This is the straight member between shoulder and elbow joint of a 5 kg robot arm.

- At each end an aluminium collar enters it with a round spigot, 79.7 in diameter and 22 long. The collars' shoulders are set 224 apart in a fixture.
- Each spigot has a 4 mm cross hole for pins, 11 from its shoulder; both holes lie in one plane.
- Peak bending 200 N m. Bending should shift the tool by no more than about 1 mm, 700 beyond the tube.
- Four bus wires run through the middle.
- The arm's length must come from the fixture, not from this piece.
- Damp air and plant sap; 100 a year.

Stiffness counts here, not strength. A tube of 86 x 3 mm in 6063-T6 sees only 13 MPa at 200 N m. It bends by about 1 milliradian, as if hinged at its middle, 811 mm from the tool, which shifts the tool by about 0.8 mm. It weighs under half a kilogram and leaves the wires a clear bore.

It is stock tube, sawn and drilled, then painted on the outside only, since the epoxy needs bare metal in the bore. The 80 mm bore leaves 0.15 mm round the spigots for epoxy. Extruded tube of this size can be half a millimetre off, so some ends will be too tight: try each with a 79.9 mm plug, and where that doesn't enter, bore the end out to 80 mm, 23 deep.

The saw cut need not be exact. At 222.8 mm the tube stops 0.6 mm short of each shoulder, so the fixture alone sets the length. The pin holes are 4.2 mm for 4 mm pins, for the same reason; epoxy fills the play. They lie 10.4 mm from each end, which matches the spigots' holes once the gap is counted. Drill both ends in one jig, 202 mm apart, and not each from its own saw cut: the play is only 0.1 mm each way, too little for a rough cut.

CAD program (CadQuery, mm):

```python
"""Upper arm tube."""

import cadquery as cq

UPPER_ARM = 408
UPPER_TUBE_D = 86
TUBE_WALL = 3
TUBE_LAP = 22
LAP_GAP, PIN_HOLE = 0.6, 4.2  # a sawn tube stands clear of each shoulder, and its holes clear of the pins; epoxy fills both
COLLAR_L = 28


class Large:
    """Joints 1 to 3. z runs from the output to the cap."""
    side = 64


UPPER_TUBE_L = UPPER_ARM - 2 * (Large.side + COLLAR_L + LAP_GAP)


def cross_pins(d, heights, hole):
    return cq.Workplane("XZ").pushPoints([(0, z) for z in heights]).circle(hole / 2).extrude(d, both=True)


d = UPPER_TUBE_D
length = UPPER_TUBE_L

tube = cq.Workplane("XY").circle(d / 2).circle(d / 2 - TUBE_WALL).extrude(length)
tube = tube.cut(cross_pins(d, (TUBE_LAP / 2 - LAP_GAP, length + LAP_GAP - TUBE_LAP / 2), PIN_HOLE))

result = tube
```
